This housing turns on a robot's base and carries the arm. Datum: the vertical turning axis, heights from the base's mounting face; x forward, y to the left.

- Turning drive, from below: flange 428 across, seated at height 334, sixteen M10 and an 8 mm locating pin on a 404 circle. Its motor, 140 square and 300 long, stands upward, 108 behind the axis.
- Arm drive, from the left: same flange, screws and pin, seated at y = 197, on a cross axis at x = 250, height 642. Its motor points right, 108 off that axis, up and back at 45 degrees.
- Base top: height 316, with a 14 mm seal gap.
- Arm's inner face: y = 285. A seal of 476 bore and 15 mm gap sits on this housing.
- Optional stop that narrows the turning range to suit a cell: it bolts onto the base at x = -264, height 309, and must meet this housing.

Each drive gives 9 kN m at peak, and 23 once in a crash. No drive lifts this part. Hands must reach the cable plugs inside, and a crane must lift it. Daily hosing; 100 a year.

Two motors, two large flanges and a cable space have to fit in one closed shell. That calls for a hollow casting, and at 100 a year a sand mould with a core suits it. Since no drive lifts the part, I take ductile iron for its stiffness.

The skirt starts at a radius of 222 over the base, flares to 254 at height 540, and then closes as a cone. A tapered hood blends it into the drum of the cross axis. The hood's walls are about 16 to 26 mm, thinnest at the front on the right, where the hood slopes most. The drum's are about 30 right up to the rim, so that risers there can feed the drive's flange.

The drum ends in a spigot of 476 for the seal, which rests against a face at y = 270. On the right an opening under a bolted cover gives access to the plugs. Two bosses on the roof take M24 lifting eyes. The rear one lies about 190 mm behind the bare housing's centre of gravity, so on that eye alone the housing would hang nose down by some 30 degrees. The front one lies about 115 mm ahead of the centre of gravity, in line with it and the rear eye, so a two-leg sling with its hook over the centre of gravity holds the housing level. The sling needs adjustable legs: with the turning drive and the base bolted on below, the centre of gravity moves back toward the turning axis, though it stays between the eyes. The mould parts at y = 0, from where the outside tapers both ways. The front boss lies off that plane, so on the pattern it must be a loose piece, which stays in the sand until the rest is drawn. Two lugs on the skirt, out to a radius of 258, meet the stop that narrows the turning range.

At peak each flange screw carries 9,000 / 0.202 / 16 = 2.8 kN. A crash brings 7.1 kN, near the slip limit of an M10, so the joints are checked afterward.

The model, in CadQuery:

```python
"""Shoulder."""

import math
import cadquery as cq


def polar(r, degrees):
    return r * math.cos(math.radians(degrees)), r * math.sin(math.radians(degrees))


def circle_of(r, count):
    """Evenly spaced points."""
    return [polar(r, 180 / count + 360 * k / count) for k in range(count)]


def corners(u, v, centre=(0, 0)):
    return [(centre[0] + a * u, centre[1] + b * v) for a, b in ((1, 1), (-1, 1), (-1, -1), (1, -1))]


def frame(origin, z, x):
    return cq.Location(cq.Plane(origin, x, z))


def across_y(y):
    return frame((0, y, 0), (0, -1, 0), (1, 0, 0))


def inset(circles, by):
    return [(u, v, r - by) for u, v, r in circles]


def radius_at(profile, z):
    """Of a half section whose z rises."""
    return next(a[0] + (b[0] - a[0]) * (z - a[1]) / (b[1] - a[1]) for a, b in zip(profile, profile[1:]) if a[1] <= z < b[1])


HERE = cq.Location()
CENTRE = [(0, 0)]
SKEWED = cq.Location((0, 0, 0), (0, 0, 1), 20)
PITCH = {3: 0.5, 4: 0.7, 5: 0.8, 6: 1, 8: 1.25, 10: 1.5, 12: 1.75, 16: 2, 20: 2.5, 24: 3}
LEAD = 0.8  # lead-in chamfer
EDGE_BREAK, DRESSED = 0.5, 0.3  # off the cut edges that a hand meets: milled, and with the flap wheel
UNDERSIZE = 0.02  # off the reamer, for m6 pins that only their fit holds
LINK_PIN, MASTER_PIN, MASTER_PIN_DEPTH = (8, 20), (6, 14), 10  # diameter, length
SHOULDER_HEIGHT = 642
SHOULDER_OFFSET = 250
LARGE_RIM_R, LARGE_FACE = 214, 88
LARGE_RIM_SCREWS = (10, 202, 16)  # thread, radius, count
SEAM_2 = 285  # the upper arm's inner faces
DRIVE_1 = frame((0, 0, 334), (0, 0, -1), (-1, 0, 0))
DRIVE_2 = frame((SHOULDER_OFFSET, SEAM_2 - LARGE_FACE, SHOULDER_HEIGHT), (0, 1, 0), (-1, 0, 1))
WASH_SEAL_2 = (238, 15)  # seat radius, width

SHOULDER_WALL = 20
SKIRT = [(0, 326), (222, 326), (222, 488), (254, 540), (196, 732), (178, 752), (110, 786), (0, 806)]
SKIRT_ROOM = [(0, 320), (190, 320), (190, 368), (202, 382), (202, 494), (232, 543), (178, 722), (165, 736), (103, 767), (0, 785)]
HOOD_LEFT = [(0, [(-36, 652, 160), (250, 642, 259)]), (130, [(-48, 652, 134), (250, 642, 256)]), (228, [(-57, 651, 88), (250, 642, 253)])]
HOOD_RIGHT = [(0, [(-36, 652, 160), (250, 642, 259)]), (-80, [(-26, 651, 154), (232, 643, 243)]), (-170, [(-2, 648, 138), (190, 644, 198)]), (-262, [(30, 645, 114), (138, 645, 133)])]
HOOD_ROOM_END = (208, [(-55, 651, 76), (250, 642, 232)])
DRUM_2 = [(0, 3), (249.5, 3), (248, 86), (0, 86)]  # in the frame of drive 2
DRUM_2_ROOM = [(0, -60), (190, -60), (190, 3), (210, 3), (210, 6), (218, 6), (219.5, 92), (0, 92)]  # the wall stays thick up to the rim, whose risers feed the flange through it
DRUM_2_FLANGE = [(180, -32), (224, -32), (245, -56), (245, 60), (180, 60)]
SHOULDER_BOSS = (-57, 651, 75, 237)  # x, z, radius, y of its face
EYE_AT, EYE_SEAT, EYE_BOSS_R = (-52, 0), 832, 27
FRONT_EYE_AT, FRONT_EYE_SEAT = (250, 57), 912  # the centre of gravity lies between the two eyes and in line with them, so that a two-leg sling holds the housing level
LUG = (-160, -92, 336, 378, 258)  # x from, x to, z from, z to, outer radius
SHOULDER_FACE = frame((0, -258, 645), (0, -1, 0), (1, 0, 0))
SHOULDER_LID = [(30, 0, 115), (139, 0, 135)]
LID_FLANGE = 26
SHOULDER_LID_POINTS = [(u + polar(r - 13, a)[0], polar(r - 13, a)[1]) for (u, _, r), angles in zip(SHOULDER_LID, ((110, 180, 250), (-65, 0, 65))) for a in angles]


def hull(circles, at=HERE):
    """The outline drawn taut round circles (u, v, r), given counter-clockwise."""
    following = circles[1:] + circles[:1]
    normals = [math.atan2(b[1] - a[1], b[0] - a[0]) - math.acos((a[2] - b[2]) / math.dist(a[:2], b[:2])) for a, b in zip(circles, following)]
    on = lambda c, angle: cq.Vector(c[0] + c[2] * math.cos(angle), c[1] + c[2] * math.sin(angle), 0)
    edges = []
    for k, (a, b) in enumerate(zip(circles, following)):
        middle = normals[k - 1] + (normals[k] - normals[k - 1]) % math.tau / 2
        edges.append(cq.Edge.makeThreePointArc(on(a, normals[k - 1]), on(a, middle), on(a, normals[k])))
        edges.append(cq.Edge.makeLine(on(a, normals[k]), on(b, normals[k])))
    return cq.Wire.assembleEdges(edges).moved(at)


def turned(profile, at=HERE):
    """Revolves a half section (r, z) about the frame's z."""
    return cq.Workplane("XZ").polyline(profile).close().revolve(360, (0, 0, 0), (0, 1, 0)).val().moved(at)


def band(inner, outer, z0, z1):
    return [(inner, z0), (outer, z0), (outer, z1), (inner, z1)]


def seat(at, r, z, rise, inner=0, lead=0):
    """A round machined face at height z, from radius inner to r, open for rise, with a lead-in at its mouth."""
    mouth = [(r, z + rise - lead), (r + lead, z + rise)] if lead else [(r, z + rise)]
    return turned([(inner, z), (r, z), *mouth, (inner, z + rise)], at)


def rim(at, r, z):
    """A broken edge of radius r, round the outside of a face at height z."""
    return turned([(r + out, z + h) for out, h in ((-1 - EDGE_BREAK, 1), (1, 1), (1, -1 - EDGE_BREAK))], at)


def holes(at, points, z, d, depth, core, deep):
    """Holes at points of a frame. They start at height z; core and deep are the diameter and full depth of the drill that goes before a tap or reamer."""
    hole = turned([(0, 0), (d / 2, 0), (d / 2, -depth), (core / 2, -depth), (core / 2, -deep), (0, -deep - 0.3 * core)])
    return cq.Compound.makeCompound([hole.moved(at * cq.Location((u, v, z))) for u, v in points])


def tapped(at, points, z, thread, depth):
    core = round(thread - PITCH[thread] - 0.01, 1) if thread != 8 else 6.8
    return holes(at, points, z, thread, depth, core, depth + 2 * PITCH[thread])


def reamed(at, points, z, d, depth):
    return holes(at, points, z, d, depth, round(d) - 0.2, depth + 0.5)


def rim_pin(at):
    """For the relieved pin that clocks a bolted joint about its pilot, in one position only. It lies captive between two blind holes."""
    return reamed(at, [(-LARGE_RIM_SCREWS[1], 0)], 0, LINK_PIN[0], LINK_PIN[1] / 2 + 1)


def master_pin(at, r):
    """For a mastering pin. One stands on each side of a seam, and a slotted gauge goes over both only at the axis' zero."""
    return reamed(at, CENTRE, r, MASTER_PIN[0] - UNDERSIZE, MASTER_PIN_DEPTH)


def shoulder_skin():
    x0, x1, z0, z1, reach = LUG
    x, z, r, face = SHOULDER_BOSS
    lugs = []
    for side in (1, -1):
        sections = []
        for y, grow, lift in ((80, 46, 20), (260, -2, 0)):
            centres = corners((x1 - x0 + grow) / 2 - 6, (z1 - z0 + grow) / 2 - 6, ((x0 + x1) / 2, (z0 + z1) / 2 + lift))
            sections.append(hull([(*p, 6) for p in centres], across_y(side * y)))
        lug = cq.Workplane(obj=cq.Solid.makeLoft(sections, True))
        lugs.append(lug.intersect(turned(band(0, reach, z0 - 10, z1 + 10))))
    skin = lugs[0].union(lugs[1]).union(turned(SKIRT, SKEWED))
    for rows in (HOOD_LEFT, HOOD_RIGHT):
        skin = skin.union(cq.Solid.makeLoft([hull(circles, across_y(y)) for y, circles in rows]))
    skin = skin.union(turned(DRUM_2, DRIVE_2))
    boss = [(0, face - 20), (r + 1, face - 20), (r, face - 2), (r - 2, face), (0, face)]
    skin = skin.union(turned(boss, frame((x, 0, z), (0, 1, 0), (1, 0, 0))))
    eye_boss = (
        cq.Workplane(obj=turned([(0, -60), (EYE_BOSS_R + 40, -60), (EYE_BOSS_R, -12), (EYE_BOSS_R, 3), (0, 3)]))
        .edges("%CIRCLE").edges("<<Z[1]").fillet(20)
        .val()
    )
    for at, height in ((EYE_AT, EYE_SEAT), (FRONT_EYE_AT, FRONT_EYE_SEAT)):
        skin = skin.union(eye_boss.moved(cq.Location((*at, height)) * SKEWED))
    return skin


def shoulder_room():
    left = [hull(inset(circles, SHOULDER_WALL), across_y(y)) for y, circles in HOOD_LEFT[:2]]
    left.append(hull(HOOD_ROOM_END[1], across_y(HOOD_ROOM_END[0])))
    right = [hull(inset(circles, SHOULDER_WALL + 3 * k), across_y(y)) for k, (y, circles) in enumerate(HOOD_RIGHT[:3])]
    right.append(hull(inset(SHOULDER_LID, LID_FLANGE - 4), SHOULDER_FACE * cq.Location((0, 0, -23))))
    opening = cq.Solid.extrudeLinear(cq.Face.makeFromWires(hull(inset(SHOULDER_LID, LID_FLANGE))), cq.Vector(0, 0, 70))
    room = (
        cq.Workplane(obj=turned(SKIRT_ROOM, SKEWED))
        .union(cq.Solid.makeLoft(left))
        .union(cq.Solid.makeLoft(right))
        .union(opening.moved(SHOULDER_FACE * cq.Location((0, 0, -60))))
        .cut(turned(DRUM_2_FLANGE, DRIVE_2))
        .union(turned(DRUM_2_ROOM, DRIVE_2))
    )
    for at, height in ((EYE_AT, EYE_SEAT), (FRONT_EYE_AT, FRONT_EYE_SEAT)):
        core = [(0, height - 64), (EYE_BOSS_R - 6, height - 64), (EYE_BOSS_R + 6, height), (0, height)]
        room = room.cut(turned(core, cq.Location((*at, 0)) * SKEWED))
    return room


thread, screws_r, count = LARGE_RIM_SCREWS
seal_z = LARGE_FACE - WASH_SEAL_2[1]
SHOULDER_CUTS = {
    "skirt": seat(DRIVE_1, 230, 4, 8),
    "register 1": seat(DRIVE_1, LARGE_RIM_R, 0, 4, lead=LEAD),
    "screws 1": tapped(DRIVE_1, circle_of(screws_r, count), 0, thread, 24),
    "drum": seat(DRIVE_2, 255, 83, 8),
    "seal": seat(DRIVE_2, 255, seal_z, 10, inner=WASH_SEAL_2[0]),
    "skirt rim": rim(DRIVE_1, SKIRT[1][0], 4),
    "drum rim": rim(DRIVE_2, radius_at(DRUM_2, seal_z), seal_z),
    "register 2": seat(DRIVE_2, LARGE_RIM_R, 0, 6, lead=LEAD),
    "screws 2": tapped(DRIVE_2, circle_of(screws_r, count), 0, thread, 24),
    "pin 1": rim_pin(DRIVE_1),
    "pin 2": rim_pin(DRIVE_2),
    "master": master_pin(frame((SHOULDER_OFFSET, SEAM_2 - 26, SHOULDER_HEIGHT), (1, 0, 0), (0, 1, 0)), 249),
    "cover": seat(SHOULDER_FACE * cq.Location((95, 0, 0)), 220, 0, 8),
    "cover screws": tapped(SHOULDER_FACE, SHOULDER_LID_POINTS, 0, 8, 14),
    "eye face": seat(cq.Location((*EYE_AT, 0)), EYE_BOSS_R + 2, EYE_SEAT, 8),
    "eye": tapped(HERE, [EYE_AT], EYE_SEAT, 24, 42),
    "front eye face": seat(cq.Location((*FRONT_EYE_AT, 0)), EYE_BOSS_R + 2, FRONT_EYE_SEAT, 8),
    "front eye": tapped(HERE, [FRONT_EYE_AT], FRONT_EYE_SEAT, 24, 42)}

dress = {"eye face": (*EYE_AT, EYE_SEAT), "front eye face": (*FRONT_EYE_AT, FRONT_EYE_SEAT)}

piece = shoulder_skin().cut(shoulder_room())
for name, cut in SHOULDER_CUTS.items():
    piece = piece.cut(cut)
    if name in dress:
        piece = piece.edges(cq.selectors.NearestToPointSelector(dress[name])).chamfer(DRESSED)

result = piece
```
